Two things turn on this axle at the back of a compass: a lens arm round its middle, and a wire thumb loop whose 3.2 mm ends enter it from both sides. Measured from the middle of the axle, the supporting bracket has 1.2 mm walls with outer faces at 7.25 mm and 4.03 mm holes; the arm's bore is also 4.03 mm, and the wire ends reach in to 5.4 mm. The axle must stay fixed in the bracket while 5 mm collars on the loop press on its ends with 16 N, and while a lanyard pulls 333 N across it, shared by both ends. It works in rain beside a magnetic needle; plan for 50,000 a year.

A hollow axle serves both movements, so this is drawn brass C260 tube, 4 mm outside with a 0.35 mm wall, cut to length. The 3.3 mm bore gives the loop's wire 0.05 mm a side.

After it is pushed through bracket and arm, both ends are spun over into 5 mm flanges. They hold the tube without another fastener and give the collars a face to rub on. At the rim the middle of the wall stretches from 3.65 to 5 mm, by 37%. Tube left hard from drawing would split there, so it is ordered annealed, which bears over 50%.

Each wire end lies inside the tube from 5.4 mm outward, right through the bracket's wall at 6.05 to 7.25 mm. The pull therefore goes straight from wire to wall and hardly bends the tube. The bearing pressure is 167 / (4 x 1.2) = 35 MPa.

CAD program (CadQuery, mm):

```python
"""Arm pivot. As set: both ends are flanged over the rear bracket's walls."""

import cadquery as cq

REAR_W = 14.5
TUBE_D = 4
TUBE_WALL = 0.35
COLLAR_D = 5

tube = (
    cq.Workplane("XY")
    .circle(TUBE_D / 2)
    .extrude(REAR_W / 2)
    .faces(">Z")
    .workplane()
    .circle(COLLAR_D / 2)
    .extrude(TUBE_WALL)
    .mirror("XY", union=True)
    .faces(">Z")
    .workplane()
    .hole(TUBE_D - 2 * TUBE_WALL)
)

result = tube
```
